To carry a steering servo on the front axle of a 1/24 scale crawler, one bracket must join servo, axle and two suspension links; x counts from the middle, y rearward from the servo's fixing face, z up from the axle's flat seat. The servo lies on its side, its body 23.2 mm long, 11.8 mm high and reaching 14.2 mm back, with two M1.4 screws 29 mm apart at mid-height, and its linkage pushes sideways with up to 41 N, 17 mm in front of the fixing face. The axle's eyes stand at x ±6.1, from y 6.2 to 9.2, with lengthwise M1.4 screws at z −2.1, and the links screw to outward faces at x ±6.7 by M1.4 screws at y 17.2, z 3.1 or 5.8. Owners knock it on rocks; 5,000 are needed yearly.

Threads as small as M1.4 and hard knocks call for metal, and 6061-T6 keeps it light. It is milled from three sides, so inside corners in plan have a 1.6 mm radius.

The servo lies on a 1 mm tray. Half its height puts the fixing screws at 1 + 5.9 = 6.9 mm, in two posts 3.8 × 6 mm. The posts are 25.2 mm apart, which leaves 1 mm at each end of the body. Two cheeks behind the servo, 13.4 mm over their outer faces, are tapped for the links.

Four lugs below stand in two rows, 3 mm apart, astride the axle's eyes. The front lugs have clearance holes and the rear ones are tapped, so each screw clamps its eye.

The weakest place is the foot of each post. With 20.5 N per screw, 20.5 × 6.4 = 131 N·mm bends the tray: 131 MPa if only the 6 mm strip under the post carried it. Twist adds: the push acts 17 mm ahead of the screws, so they also pull and press with 41 × 17 / 29 = 24 N, and 24 × 6.4 = 154 N·mm twists the strip. That is 86 MPa of shear, and with the bending about 200 MPa, while 6061-T6 yields at 276 MPa. Posts 3.2 mm deep would pass on the sideways push alone, at 246 MPa, but the twist would take their strip to about 390 MPa; hence the 6 mm. The tray behind helps too; this corner is still to be tested.

The part in CadQuery (millimetres):

```python
"""Mount."""

import math
import cadquery as cq

EAR_PITCH = 29
BRIGHT_EDGE = 0.35
M14 = 1.4
M14_CLEAR = 1.5
MOUNT_W, TRAY_W, TRAY_D, TRAY_T = 32.8, 26, 14.5, 1
POST_W, POST_D, POST_H, POST_HOLE_Z = 3.8, 6, 9.5, 6.9  # the depth carries the servo's push and twist into the tray
POST_BEVEL, FOOT_BEVEL = 1, 1.8
FORK_W, FORK_GAP, FORK_D, FORK_H, FORK_R = 13.4, 5.8, 4.4, 8, 2
WEB_D, WEB_H = 1.4, 2
LINK_HOLES_Y, LINK_HOLES_Z = TRAY_D + 2.7, (3.1, 5.8)  # a suspension link is screwed to the outside of each cheek
AXLE_LUG_PITCH, AXLE_LUG_H, AXLE_LUG_R, AXLE_LUG_FLANK = 12.2, 3.5, 1.4, 25
AXLE_LUG_T, AXLE_LUGS_Y = 2.2, (4, 9.2)
MILL_R = 1.6  # inside corners
BASE = (True, True, False)


def tan(degrees):
    return math.tan(math.radians(degrees))


def rounded(corners):
    """A polygon whose corners are (x, y) or (x, y, radius)."""
    outline = cq.Sketch().polygon([c[:2] for c in [*corners, corners[0]]])
    for x, y, radius in (c for c in corners if len(c) == 3):
        outline = outline.reset().vertices(cq.selectors.NearestToPointSelector((x, y, 0))).fillet(radius)
    return outline.reset()


def mirrored(half):
    """The right half of an outline, followed by its left half."""
    return [*half, *[(-x, *rest) for x, *rest in reversed(half)]]


def mount_plan():
    back, side = TRAY_D + FORK_D, TRAY_W / 2
    return mirrored([(MOUNT_W / 2, 0), (MOUNT_W / 2, POST_D), (side, POST_D, MILL_R), (side, TRAY_D, 1), (FORK_W / 2, TRAY_D, MILL_R),
                     (FORK_W / 2, back), (FORK_GAP / 2, back), (FORK_GAP / 2, TRAY_D + WEB_D, MILL_R)])


def mount_front():
    """Tray and posts as seen from the front: x and z."""
    outer, inner, shoulder = MOUNT_W / 2, MOUNT_W / 2 - POST_W, POST_H - POST_BEVEL
    return mirrored([(outer - FOOT_BEVEL, 0), (outer, FOOT_BEVEL), (outer, shoulder), (outer - POST_BEVEL, POST_H),
                     (inner + POST_BEVEL, POST_H), (inner, shoulder), (inner, TRAY_T)])


def axle_lug(x):
    """Corners of one lug under the tray, with the roots that the cutter leaves: x and z."""
    apex = AXLE_LUG_H - AXLE_LUG_R + AXLE_LUG_R / math.sin(math.radians(AXLE_LUG_FLANK))
    half = apex * tan(AXLE_LUG_FLANK)
    return [(x - half, 0, MILL_R), (x, -apex, AXLE_LUG_R), (x + half, 0, MILL_R)]


# tray and fork behind the posts
bed = cq.Workplane("XY").box(MOUNT_W, TRAY_D, FORK_H, centered=BASE).translate((0, TRAY_D / 2, TRAY_T))  # bed of the servo
gap = cq.Workplane("XY").box(FORK_GAP, 2 * FORK_D, FORK_H, centered=BASE).translate((0, TRAY_D, WEB_H))
beside_fork = (
    cq.Workplane("XY", origin=(0, TRAY_D, TRAY_T))
    .pushPoints([(-(FORK_W + 4) / 2, 0), ((FORK_W + 4) / 2, 0)])
    .rect(4, 2 * FORK_D)
    .extrude(FORK_H)
)
rear = (
    cq.Workplane("XY")
    .placeSketch(rounded(mount_plan()))
    .extrude(FORK_H)
    .cut(cq.Workplane("XY").box(MOUNT_W, POST_D, FORK_H, centered=BASE).translate((0, POST_D / 2, 0)))
    .cut(bed)
    .cut(gap)
    .cut(beside_fork)
)

mount = cq.Workplane("XZ").polyline(mount_front()).close().extrude(-POST_D).union(rear)
mount = mount.edges("|X").filter(lambda e: abs(e.Center().z - FORK_H) < 0.01).fillet(FORK_R)
mount = (
    mount.faces("<Y")
    .edges()
    .filter(lambda e: e.Center().z > FOOT_BEVEL or abs(e.Center().z - TRAY_T) < 0.01)
    .chamfer(BRIGHT_EDGE)
)

for x in (-AXLE_LUG_PITCH / 2, AXLE_LUG_PITCH / 2):
    for y in AXLE_LUGS_Y:
        pad = [(x - 5, TRAY_T / 2), (x - 5, 0), *axle_lug(x), (x + 5, 0), (x + 5, TRAY_T / 2)]
        mount = mount.union(cq.Workplane("XZ", origin=(0, y, 0)).placeSketch(rounded(pad)).extrude(-AXLE_LUG_T))

ear_holes = [(x, POST_HOLE_Z) for x in (-EAR_PITCH / 2, EAR_PITCH / 2)]
axle_holes = [(x, AXLE_LUG_R - AXLE_LUG_H) for x in (-AXLE_LUG_PITCH / 2, AXLE_LUG_PITCH / 2)]
front = cq.Workplane("XZ")
mount = mount.copyWorkplane(front).pushPoints(ear_holes).cskHole(M14, M14 + 0.3, 90, depth=POST_D)
mount = mount.copyWorkplane(front).pushPoints(axle_holes).hole(M14_CLEAR, AXLE_LUGS_Y[1] - 1)
mount = mount.copyWorkplane(front).pushPoints(axle_holes).hole(M14, TRAY_D)
mount = (
    mount.copyWorkplane(cq.Workplane("YZ", origin=(MOUNT_W / 2, 0, 0)))
    .pushPoints([(LINK_HOLES_Y, z) for z in LINK_HOLES_Z])
    .hole(M14)
)

result = mount
```
